Under the drone's frame lie two crosswise beams, front and rear, which carry the landing legs. I'd like one part for both places, 800 a year.

Measure x from the aircraft's centre plane and heights from the beam's top, which bears on the frame. The frame has upright holes for M5 bolts at x ±144, in pairs 22 mm apart. Each leg ends in a cast plug, 40.4 mm square with its middle 22.5 mm down, which enters from x ±158 to ±120; the same bolts pass through it.

The front beam also holds a cover's two ears on its forward face, with M4 screws at x ±108, 18 mm down. The rear one holds a radar on its rearward face, with M5 threads at x ±20, 22.5 mm down. Neither can be screwed from its own side.

In a hard landing each foot pushes up with 545 N, 374 mm from the centre plane. The beams get wet and muddy.

A square plug in each end calls for square tube: 45 mm outside with 2 mm walls leaves 41 mm inside, 0.6 more than the plug. It is stock material in 6061-T6, sawn to 316 mm, drilled in a jig and painted.

The landing load bends it with 545 N x (374 - 144) mm = 125 N m between the bolts. At the bolt holes the section modulus is about 3,700 mm³, so the stress is 34 MPa, far below what this alloy yields at.

Cover and radar must be screwed from inside the beam. One wall has the screw holes, 4.5 mm at x ±108 and 5.5 mm at x ±20. The wall opposite has 10 mm holes in line with them, which let screw heads and key through.

Both sets are drilled in every beam. The rear one is simply turned round, so its screw wall faces back, and a single part and jig serve both places.

The plugs stop the beam's ends, and the 10 mm holes let in water and mud, which without a drain would stand 15.5 mm deep below them. An 8 mm hole through the bottom wall at x = 0 lets them out; that takes less from the wall than a pair of bolt holes does.

The model, in CadQuery:

```python
"""Leg beam, drawn as it lies in front, with the aircraft's nose toward -y.

The origin is on the tube's axis, 22.5 mm below its top. FRAME_LOW and the second figure of CHIN_EAR are heights above the ground.
"""

import cadquery as cq

FRAME_LOW = 600
CHIN_EAR = (108, 582)
LEG_BEAM, LEG_BEAM_WALL, LEG_BEAM_END = 45, 2, 158
LEG_BEAM_Z = FRAME_LOW - LEG_BEAM / 2
LEG_BOLT_X, LEG_BOLT_PITCH = 144, 22
RADAR_BOLTS = 20
SIDES = (-1, 1)

bore = LEG_BEAM - 2 * LEG_BEAM_WALL
beam = (
    cq.Workplane("XY")
    .box(2 * LEG_BEAM_END, LEG_BEAM, LEG_BEAM)
    .edges("|X")
    .fillet(LEG_BEAM_WALL + 1)
    .cut(cq.Workplane("XY").box(2 * LEG_BEAM_END, bore, bore).edges("|X").fillet(1))
)

leg_bolts = (
    cq.Workplane("XY")
    .rarray(2 * LEG_BOLT_X, LEG_BOLT_PITCH, 2, 2)
    .circle(5.5 / 2)
    .extrude(LEG_BEAM / 2, both=True)
)
# lets out water and mud
drain = cq.Workplane("XY", origin=(0, 0, -LEG_BEAM / 2)).circle(8 / 2).extrude(LEG_BEAM_WALL)
beam = beam.cut(leg_bolts).cut(drain)

for x, z, d in ((CHIN_EAR[0], CHIN_EAR[1] - LEG_BEAM_Z, 4.5), (RADAR_BOLTS, 0, 5.5)):
    # the heads of these screws pass the inboard wall
    for j, size in zip(SIDES, (d, 10)):
        screws = (
            cq.Workplane("XZ", origin=(0, j * LEG_BEAM / 2, 0))
            .pushPoints([(s * x, z) for s in SIDES])
            .circle(size / 2)
            .extrude(j * LEG_BEAM_WALL)
        )
        beam = beam.cut(screws)

result = beam
```
